A small line laser marks the cloth's edge in front of a sewing machine. It hangs on a cross rail, and this arm holds the rail out from a post behind the machine.
- The post's front face is 60 mm behind the needle. The rail's rear face is 190 mm in front of it, at the same height.
- Post and rail are 50 mm square aluminium profile with 8 mm slots. An M8 button-head screw can sit behind the slot's 4 mm lips, and a key reaches it through a hole in the profile.
- Rail, clamp and laser weigh about 1 kg.
- Someone may knock the front end with 50 N.
- The rail's height is set once, at assembly.
- 20 a year; no special tools.

Post and rail are slotted profile, so the arm is cut from the same 50 mm section. Its ends then cover the neighbours' faces fully, and no new stock is bought. The two faces are 250 mm apart, and that is its length.

Brackets in the corners would work, but they add parts and catch thread. Instead the core at each end is tapped M8, 22 mm deep. A 20 mm screw behind the neighbour's lip reaches 16 mm into it and pulls the faces together.

A knock of 50 N at the front gives 50 x 250 = 12,500 Nmm at the post. Rail, clamp and laser hang about 275 mm out and add 10 x 275 = 2,750 Nmm; the arm's own 0.8 kg adds 8 x 125 = 1,000 Nmm. The screw sits 25 mm from the edge over which the joint would tip, so it takes 16,250 / 25 = 650 N, easy for M8. Only friction keeps the arm from turning about its own axis, so both screws must be tight.

Sawing and tapping are all the work it needs.

The model, in CadQuery:

```python
"""Cantilever, drawn upright: z = 0 lies on the post's front face, and z runs forward to the rail."""

import cadquery as cq

PROFILE, PROFILE_SLOT, PROFILE_LIP = 50, 8.2, 4
CANTILEVER_L = 250


def profile(length):
    """50 x 50 profile with 8 mm slots and a core for M8."""
    half, lip, slot = PROFILE / 2, PROFILE / 2 - PROFILE_LIP, PROFILE_SLOT / 2
    side = [(half + 1, slot), (lip, slot), (lip, 12), (lip - 5, 12), (9, 5)]
    groove = (
        cq.Workplane("XY")
        .polyline(side + [(x, -y) for x, y in side[::-1]])
        .close()
        .extrude(length)
        .edges("|Z")
        .edges("not >X")
        .fillet(0.5)
    )
    pockets = cq.Workplane("XY").rarray(37, 37, 2, 2).rect(7, 7).extrude(length).edges("|Z").fillet(1)

    body = cq.Workplane("XY").rect(PROFILE, PROFILE).extrude(length).edges("|Z").fillet(3)
    for angle in (0, 90, 180, 270):
        body = body.cut(groove.rotate((0, 0, 0), (0, 0, 1), angle))
    return body.cut(pockets).cut(cq.Workplane("XY").circle(3.4).extrude(length))


boom = (
    profile(CANTILEVER_L)
    .cut(cq.Workplane("XY").circle(8 / 2).extrude(22))
    .cut(cq.Workplane("XY", origin=(0, 0, CANTILEVER_L)).circle(8 / 2).extrude(-22))
)

result = boom
```
